If a transfer car overruns its dock, this piece on the concrete floor must trip the car's last limit switch. The switch's lever hangs plumb from a shaft 68 mm above the floor; it is 45 mm long and ends in a roller 20 mm in diameter and 10 mm wide. The contacts open at 20°, are forced open from 35°, and the lever may turn 75° at most. After they open, the car can run on another 69 mm, and they must stay open throughout. The opening point is set on site within 5 mm. The car's frame passes 40 mm above the floor, and people of 80 kg may tread on the piece. Yearly need: 24.

A ramp and a flat are enough, so I fold them from one strip of 5 mm S235, 90 mm wide, cut by laser. The flat's top is 30 mm above the floor. There the roller's centre is at 40 mm and the lever stands at arccos(28/45) = 52°: well past 35°, well short of 75°, and 10 mm under the car.

The ramp rises at 45°. The flat ends 95 mm beyond the ramp's foot, while the lever's shaft gets 89 mm beyond it at the end of the overrun, so the shaft and the roller stay over the flat.

The foot holds two anchors, 30 mm to either side of the roller's path, in slots with 8 mm of shift each way. A person on the free end bends the strip at the foot's fold: 785 N × 95 mm / 375 mm³ = 199 MPa, just inside the steel's 235.

CAD program (CadQuery, mm):

```python
"""Floor cam. A folded ramp that rises toward +y from the origin; its anchors stand beside the roller's path, in slots that set the place"""

import math
import cadquery as cq

ANCHOR_D = 11
FLAG_SLOT = 27
CAM_W, CAM_T, CAM_H, CAM_RAMP, CAM_FOOT, CAM_TOP, CAM_ANCHORS = 90, 5, 30, 45, 70, 70, 60  # lifts the switch's roller, and reaches past its lever at the solid stop

rise = CAM_H - CAM_T
run = rise / math.tan(math.radians(CAM_RAMP))
shift = CAM_T * math.tan(math.radians(CAM_RAMP / 2))  # from a corner of the underside back to its corner on top

cam = (
    cq.Workplane("YZ")
    .polyline([
        (-CAM_FOOT, 0), (0, 0), (run, rise), (run + CAM_TOP, rise),
        (run + CAM_TOP, CAM_H), (run - shift, CAM_H), (-shift, CAM_T), (-CAM_FOOT, CAM_T),
    ])
    .close()
    .extrude(CAM_W / 2, both=True)
)

# the bends: inside radius CAM_T, outside radius one thickness more
for y, z, radius in [
    (0, 0, 2 * CAM_T),
    (-shift, CAM_T, CAM_T),
    (run, rise, CAM_T),
    (run - shift, CAM_H, 2 * CAM_T),
]:
    cam = cam.edges("|X").edges(cq.selectors.NearestToPointSelector((0, y, z))).fillet(radius)

slots = (
    cq.Workplane("XY", origin=(0, -CAM_FOOT / 2 - CAM_T, 0))
    .pushPoints([(-CAM_ANCHORS / 2, 0), (CAM_ANCHORS / 2, 0)])
    .slot2D(FLAG_SLOT, ANCHOR_D, 90)
    .extrude(CAM_T)
)

result = cam.cut(slots)
```
